- Insulates one stator slot from its winding, in a motor on a 220 V drive. The winding runs at up to about 115 C.
- Datum: motor axis. The slot lies between two teeth 30 degrees apart, each 10 wide with parallel flanks. The tooth shoes have flat backs 38.5 from the axis, and the yoke's flats lie at 54; both are square to their tooth. The opening to the bore is 3 wide. The stack is 68 long.
- Wire of 1.25 mm is laid by a 2.5 mm needle that enters through the opening.
- Wire and iron need 3 mm of creepage at both ends of the stack.
- It goes in endways before winding; varnish follows.
- 240,000 a year.

Folded sheet is the usual answer, but here shoes, flanks and yoke all need covering, and a fold springs open in the needle's way. I extrude the whole profile in PET and cut it to length: one piece without a joint. Straight from the die, so thin a wall of PET is glassy: it softens at about 75 C, 40 short of the winding's 115, and can then shrink and lose creepage. So I choose a crystallising grade, and have the profile heat-set at about 170 C, held in shape, before it is cut. It does its shrinking there, ahead of the saw, and once crystalline it keeps its shape at 115 C. That also makes it more brittle, which it can bear, since it goes in endways and is never folded.

The wall is 0.5 mm, since every tenth comes off the copper's room. Lips run 3.7 along the back of each shoe, nearly to its tip, and leave the 3 mm opening clear for the needle. The inner corners have a radius of 0.3 and the outer ones 0.8, so the wall stays even round the bends. The floor follows the yoke's two flats. A length of 74 stands 3 out at each end, which gives the creepage.

CAD program (FreeCAD, mm):

```python
"""Slot liner."""

import math
import FreeCAD as App
import Part
from FreeCAD import Vector

TEETH = 12
STACK_L = 68
TOOTH_W = 10
SHOE_AT = 38.5
YOKE_AT = 54
LINER_T, LINER_R, LINER_LIP = 0.5, 0.3, 3.7
LINER_OVERHANG = 3  # past each end of the stack: the creepage distance from wire to iron
LINER_L = STACK_L + 2 * LINER_OVERHANG  # cut after the crystallising PET is heat-set at 170 C, so that it keeps this length in the motor


def beside(along, across):
    """A point in a slot that lies about the x axis, measured along and across the tooth on its +y side."""
    return App.Rotation(Vector(0, 0, 1), 180 / TEETH).multVec(Vector(along, -across, 0))


def slot_floor(inset=0.0):
    """The middle of a slot's floor, where the yoke's two flats meet."""
    return Vector((YOKE_AT - inset) / math.cos(math.pi / TEETH), 0, 0)


def both_sides(half, middle):
    return [*half, middle, *[Vector(p.x, -p.y, 0) for p in reversed(half)]]


def liner_face(inset):
    """A face of the slot liner, from lip to lip."""
    flank = TOOTH_W / 2 + inset
    return both_sides([beside(SHOE_AT + inset, TOOTH_W / 2 + LINER_LIP), beside(SHOE_AT + inset, flank), beside(YOKE_AT - inset, flank)], slot_floor(inset))


def line(start, end):
    return Part.LineSegment(start, end).toShape()


def fillet_polyline(points, radius):
    """The edges of an open polyline with its inner corners rounded."""
    edges = []
    start = points[0]
    for before, corner, after in zip(points, points[1:], points[2:]):
        back = (before - corner).normalize()
        ahead = (after - corner).normalize()
        half_angle = back.getAngle(ahead) / 2
        setback = radius / math.tan(half_angle)
        arc_start = corner + back * setback
        arc_end = corner + ahead * setback
        arc_middle = corner + (back + ahead).normalize() * (radius / math.sin(half_angle) - radius)
        edges.append(line(start, arc_start))
        edges.append(Part.Arc(arc_start, arc_middle, arc_end).toShape())
        start = arc_end
    edges.append(line(start, points[-1]))
    return edges


def make_slot_liner():
    """One thin profile that covers shoes, flanks and yoke for the whole stack, without a joint."""
    outer, inner = liner_face(0), liner_face(LINER_T)
    profile = Part.Wire([
        *fillet_polyline(outer, LINER_R + LINER_T),
        line(outer[-1], inner[-1]),
        *fillet_polyline(inner[::-1], LINER_R),
        line(inner[0], outer[0]),
    ])
    return Part.Face(profile).extrude(Vector(0, 0, LINER_L))


result = make_slot_liner()
Part.show(result)
```
